The hub joins a hydraulic motor's spindle to the wheel that drives a subsea saw's wire. Heights are from the wire's plane. The 25 mm stainless spindle comes from below and ends at -3; it has two opposite 8 mm keys that stand out to 15.5 mm from the axis, between -33 and -5, and a sleeve that supports the hub at -34. The wheel is two aluminium halves of 70 mm bore, together from -15 to +15, with six 9 mm holes on a 45 mm radius. Above, a fixed axle reaches down to -0.5 and carries a 6204 bearing (47 mm outside, from +3 to +17) that steadies the hub. The wire's pull keeps its direction while the hub turns. Torque is 135 N m, and a jammed wire pulls with 6.5 kN. The hub may be 120 mm across. Make 20 a year.

Keys, wheel and bearing must share one axis, so the hub is a single turned piece. Stainless 316 matches the spindle, which avoids a galvanic couple in the keyed joint.

A flange 110 mm across and 12 mm thick carries the wheel at -15 on six M8 threads. A 69.95 mm spigot centres the halves, so the screws only clamp and drive.

The 25 mm bore has two broached keyways. Each key takes 135 N m / 2 / 12.5 mm = 5.4 kN, on 3 mm of height and 20 mm of straight length: 90 MPa. One key alone would see 180.

The pull stands still while the hub turns, so the bearing's outer ring would creep in a loose seat. Its bore is 46.98 mm to JS7, a press fit, with a groove above for a retaining ring. Below the seat a 40 mm relief clears the end of the fixed axle.

The model, in build123d:

```python
"""Drive hub."""

import math
from build123d import *

PLATE = 12
PLAY = 0.05  # off the spigot's diameter, so that the wheel halves slide on
HUB_KEYWAY = (8, 15.8)
HALF_T = 15
HUB_T = 22
WHEEL_SEAT_D = 46.98
HUB_SCREWS = (6, 45)
HUB_D, HUB_FLANGE_D, HUB_BOTTOM = 70, 110, 34


def polar(r, angle, about=(0, 0)):
    return about[0] + r * math.cos(math.radians(angle)), about[1] + r * math.sin(math.radians(angle))


def ring(count, r, start=0, about=(0, 0)):
    return [polar(r, start + 360 * k / count, about) for k in range(count)]


def section(points):
    """Half the section of a round piece: (radius, z), or (radius, z, chamfer)."""
    corners = []
    for k, point in enumerate(points):
        here = Vector(point[:2])
        near = [Vector(points[(k + step) % len(points)][:2]) for step in (-1, 1)]
        corners += [here + (n - here).normalized() * point[2] for n in near] if point[2:] else [here]
    with BuildSketch(Plane.XZ) as sketch:
        with BuildLine():
            Polyline(*corners, close=True)
        make_face()
    return sketch.sketch


def holes(d, points):
    with Locations(*points):
        Hole(d / 2)


r, flange, bore = HUB_D / 2 - PLAY / 2, HALF_T + PLATE, WHEEL_SEAT_D / 2
with BuildPart() as hub:
    revolve(section([(12.5, -HUB_BOTTOM, 0.5), (25, -HUB_BOTTOM, 0.5), (25, -flange), (HUB_FLANGE_D / 2, -flange, 0.5), (HUB_FLANGE_D / 2, -HALF_T, 0.5), (r, -HALF_T), (r, HUB_T, 1),
                     (bore, HUB_T, 0.5), (bore, 18.85), (24.75, 18.85), (24.75, 17), (bore, 17), (bore, 3), (20, 3), (20, -2), (12.5, -2)]), Axis.Z)  # bearing 6204 and its DIN 472 ring
    Box(2 * HUB_KEYWAY[1], HUB_KEYWAY[0], 2 * HUB_BOTTOM + 2, mode=Mode.SUBTRACT)  # two keyways
    holes(8, ring(*HUB_SCREWS, 30))

result = hub.part
```
